The return pulley of a belt axis needs a sliding holder, so that the belt can be tensioned from outside the closed body. The pulley is 37 mm across its flanges and, with its spacing collars, fills 26 mm along an 8 mm pin, 45 mm long, that must not turn or wander. The holder slides in a window 46.1 wide and 23.1 high with 3.5 mm corners, centred on the pulley, in a wall that lies 15.5 to 28.5 mm behind the pin's axis. Above and below the middle of the window, the wall's front has a recess 3 mm deep, 26.2 wide and 32 high overall, which takes the pulley's flanges as the holder is drawn back. An end cap closes the wall's back, and 3 mm of take-up must remain before the holder meets it. Through the cap come two M4 tension screws, 18 mm either side of centre, and between them an M5 screw that pushes the holder forward to lock it. The belt pulls 1,640 N away from the cap; 400 a year are wanted.

I make the holder a fork, milled from 6061-T6. It is 46 x 23 mm in section, so it slides with 0.1 mm of play, and 3.5 mm chamfers clear the window's round corners. It ends 25.5 mm behind the pin, which leaves the 3 mm of take-up.

The gap is 26.2 mm wide and leaves two arms of 9.9 mm. It runs back to 21.5 mm, where the web is 3 mm clear of the pulley's flanges; at the gap's inner corners, 5.5 mm in radius, the flanges' rims clear by only 0.4 mm. The M4 threads lie 18 mm off centre, in line with the arms, so the pull goes straight down each arm and does not bend the 4 mm web behind the pulley. At the pin hole each arm carries 820 N on about 106 mm², or 8 MPa.

Both arms are reamed in line at 8 mm, so that the pulley runs square. An M4 set screw in the top of each arm holds the pin. The lock screw bears on the middle of the web.

CAD program (OpenSCAD, mm):

```openscad
// Idler carrier. A fork about the idler's axis, open toward -x.

$fn = 96;
eps = 0.01;

PITCH = [[3, 0.5], [4, 0.7], [5, 0.8], [6, 1], [8, 1.25]];
LEAD_IN = 0.5;
MAIN_FACE = 21;
FLANGE_T = 1.5;
MAIN_HALF = MAIN_FACE / 2 + FLANGE_T;
PULLEY_GAP = 1;  // beside each flange
CHAMBER_Y = MAIN_HALF + PULLEY_GAP;
CARRIER_W = 46;
CARRIER_H = 23;
CARRIER_NOSE = 9;
CARRIER_THROAT = 21.5;
CARRIER_BACK = 25.5;
CARRIER_CHAMFER = 3.5;
CARRIER_R = 5.5;
CARRIER_GAP = 2 * CHAMBER_Y + 0.2;
CARRIER_ARM_Y = 18;
IDLER_PIN_HOLE = 8;
TENSION_THREAD = 16;

// A rectangle between two pairs of sizes.
module span(u0, u1, v0, v1, r = 0) {
    offset(r = r)
        translate([u0 + r, v0 + r])
            square([u1 - u0 - 2 * r, v1 - v0 - 2 * r]);
}

function drill_depth(d, thread) = thread + 3 * lookup(d, PITCH);

module hole(d, depth) {
    translate([0, 0, -depth])
        cylinder(d = d, h = depth + eps);
}

module tapped(d, thread) {
    hole(d, thread);
    hole(d - lookup(d, PITCH), drill_depth(d, thread));
}

module lead_in(d, size = LEAD_IN) {
    translate([0, 0, -2 * size])
        cylinder(r1 = d / 2 - size, r2 = d / 2 + size + eps, h = 2 * size + eps);
}

module seat(d, depth, size = LEAD_IN) {
    hole(d, depth);
    lead_in(d, size);
}

module carrier_block() {
    translate([-CARRIER_NOSE, 0, 0])
        rotate([90, 0, 90])
            linear_extrude(height = CARRIER_BACK + CARRIER_NOSE)
                hull() {
                    square([CARRIER_W - 2 * CARRIER_CHAMFER, CARRIER_H], center = true);
                    square([CARRIER_W, CARRIER_H - 2 * CARRIER_CHAMFER], center = true);
                }
}

module carrier() {
    difference() {
        carrier_block();
        linear_extrude(height = 2 * CARRIER_H, center = true)
            span(-2 * CARRIER_NOSE, CARRIER_THROAT, -CARRIER_GAP / 2, CARRIER_GAP / 2, CARRIER_R);
        for (s = [-1, 1]) {
            translate([0, s * CARRIER_W / 2, 0])
                rotate([-90 * s, 0, 0])
                    seat(IDLER_PIN_HOLE, CARRIER_W / 2);
            translate([0, s * CARRIER_ARM_Y, CARRIER_H / 2])
                hole(4, CARRIER_H / 2);
            translate([CARRIER_BACK, s * CARRIER_ARM_Y, 0])
                rotate([0, 90, 0])
                    tapped(4, TENSION_THREAD);
        }
    }
}

carrier();
```
